Three motor leads, each 5.3 mm across and 7 mm apart in a row, pass through a slot in the 3 mm cast deck between a drone's lift motor and its speed controller. The slot is 9 x 23 mm with 4 mm corner radii; it must be shut against water and dust, and the leads, which carry 47 A at rated power, kept off its edges under constant vibration. The part goes in from the controller's side, before the motor is fitted, and 16,000 are used a year.

Rubber seals the slot and cushions the leads in one piece, so I mould a plug in EPDM.

Its body is 0.4 mm larger than the slot all round and tapers by 5 degrees. Even at the tip, 3 mm in, it is still about 0.14 mm oversize a side, so it starts easily and seals through the whole deck. A 1 mm flange, 1 mm wider than the slot all round, stops it on the controller's side.

The three holes are the leads' own size, 5.3 mm. That leaves 1.7 mm of rubber between neighbours and about 2 mm outside them, enough to keep insulation off the metal.

The model, in build123d:

```python
"""Lead bush. Shuts the pod's deck round each phase lead"""

import math
from build123d import *

CUT = Mode.SUBTRACT
DECK_T = 3
PHASE_X, PHASE_WAY, PHASE_PITCH, PHASE_LEAD_D = -28, (9, 23), 7, 5.3
PHASE_LEADS = [(PHASE_X, k * PHASE_PITCH) for k in (-1, 0, 1)]


def outline(points):
    """A face through corners (x, y) or (x, y, radius)."""
    ends, edges = [], []
    for before, here, after in zip([points[-1], *points[:-1]], points, [*points[1:], points[0]]):
        corner = Vector(here[:2])
        if len(here) < 3:
            ends.append((corner, corner))
            continue
        a, b = ((Vector(p[:2]) - corner).normalized() for p in (before, after))
        half = math.acos(a.dot(b)) / 2
        reach = here[2] / math.tan(half)
        ends.append((corner + a * reach, corner + b * reach))
        edges.append(Edge.make_three_point_arc(ends[-1][0], corner + (a + b).normalized() * (here[2] / math.sin(half) - here[2]), ends[-1][1]))
    edges += [Edge.make_line(p[1], q[0]) for p, q in zip(ends, [*ends[1:], ends[0]]) if (p[1] - q[0]).length > 1e-6]
    face = Face(Wire(edges))
    return face if face.normal_at().Z > 0 else -face


def oblong(w, h, r=0, at=(0, 0)):
    """The corners of a rectangle."""
    return [(at[0] + i * w / 2, at[1] + j * h / 2, r)[: 3 if r else 2] for i, j in ((-1, -1), (1, -1), (1, 1), (-1, 1))]


def prism(plan, z0, z1, taper=0, mode=Mode.ADD, on=Plane.XY):
    """Extrudes corners or a face from z0 to z1, narrowing by taper degrees."""
    face = plan if isinstance(plan, Face) else outline(plan)
    solid = Solid.extrude(face.moved(Pos(0, 0, z0)), (0, 0, z1 - z0))
    if taper:
        walls = [f for f in solid.faces() if abs(f.normal_at().Z) < 0.5]
        solid = solid.draft(walls, Plane.XY.offset(z0), taper if z1 > z0 else -taper)
    add(solid.moved(on.location), mode=mode)


def rod(d, z0, z1, taper=0, at=((0, 0),), mode=Mode.ADD, on=Plane.XY):
    """Round bosses of diameter d at z0, narrowing by taper degrees toward z1."""
    high = abs(z1 - z0)
    seats = [Plane((x, y, z0), x_dir=(0.8, 0.6, 0), z_dir=(0, 0, z1 - z0)) for x, y in at]
    tip = d / 2 - high * math.tan(math.radians(taper))
    add([(Solid.make_cone(d / 2, tip, high, s) if taper else Solid.make_cylinder(d / 2, high, s)).moved(on.location) for s in seats], mode=mode)


def bore(d, z0, z1, taper=0, at=((0, 0),), on=Plane.XY):
    rod(d, z0, z1, taper, at, CUT, on)


def phase_way(grow=0):
    """The slot in the deck for the motor's leads."""
    return oblong(PHASE_WAY[0] + 2 * grow, PHASE_WAY[1] + 2 * grow, 4 + grow, (PHASE_X, 0))


with BuildPart() as bush:
    prism(phase_way(1), 0, -1)
    prism(phase_way(0.4), 0, DECK_T, 5)
    bore(PHASE_LEAD_D, -1, DECK_T, at=PHASE_LEADS)

result = bush.part
```
